Just behind a hand blender's blade, hot food must be kept off the shaft's bearing. This part does that. Datum: the floor of its seat; up is toward the blade.

- Seat: a steel bore 10 mm across and 2.5 mm deep.
- Cover: a 0.6 mm steel plate with an 8 mm hole, which closes the seat at 2.5 mm and can clamp what lies in it.
- Shaft: 4.97 mm, ground, up to 15,000 rpm for a minute or so; it enters from below.
- Bush: flush with the seat's floor, oil-filled.
- Blade: underside at 5.1 mm; leave at least 1 mm for rinsing.
- 0.2 bar from the food side, up to 100 °C, food-contact grade.
- No pocket that holds food.
- 200,000 a year.

The lip rubs at π x 0.005 x 250 = 3.9 m/s in hot food, so I choose food-grade FKM, compression moulded. A standard lip seal would turn an open pocket to the food. This one has a closed face, which fills the plate's 8 mm hole and rises 0.5 mm as a smooth cone to the lip.

The rim is 10.2 mm across and 2.9 mm high, so the seat grips it all round and the plate squeezes it by 0.4 mm. That clamping tips the lip outward. The lip is therefore moulded with a 4.17 mm bore, 0.4 mm a side under the shaft; an estimated 0.3 mm is left once fitted, still to be tested at 0.2 bar.

Behind the lip is a hollow for grease, which lets it flex. The highest point, as moulded, stays 1.3 mm below the blade.

The part in CadQuery (millimetres):

```python
"""Shaft seal. As moulded. The cover plate (DISC_T thick, with the hole BOSS_HOLE) clamps its rim; its closed face fills that hole and rises to the lip. The hollow behind holds grease."""

import cadquery as cq

DISC_T = 0.6
BOSS_HOLE = 8
BUSH_BORE = 5
SEAL_D = 10
SEAL_GRIP = 0.1
SEAL_H, SEAL_RIM, SEAL_SQUEEZE = 2.5, 1.4, 0.2  # shaft seal: its rim as clamped, and what each side presses it in by
LIP_GRIP, LIP_T, LIP_RISE = 0.4, 0.4, 0.5  # as moulded: the clamped rim tips the lip outward and takes some of its grip
SHAFT_D = BUSH_BORE - 0.03

r, hole, lip, rim = SEAL_D / 2 + SEAL_GRIP, (BOSS_HOLE + SEAL_GRIP) / 2, SHAFT_D / 2 - LIP_GRIP, SEAL_D / 2 - SEAL_RIM
flush = SEAL_H + SEAL_SQUEEZE + DISC_T
top = flush + LIP_RISE

result = (
    cq.Workplane("XZ")
    .polyline([
        (rim, -SEAL_SQUEEZE), (r, -SEAL_SQUEEZE), (r, SEAL_H + SEAL_SQUEEZE), (hole, SEAL_H + SEAL_SQUEEZE), (hole, flush),
        (lip + LIP_T, top), (lip, top), (lip, top - LIP_T), (rim, top - LIP_T - (rim - lip)),
    ])
    .close()
    .revolve(360, (0, 0, 0), (0, 1, 0))
)
```
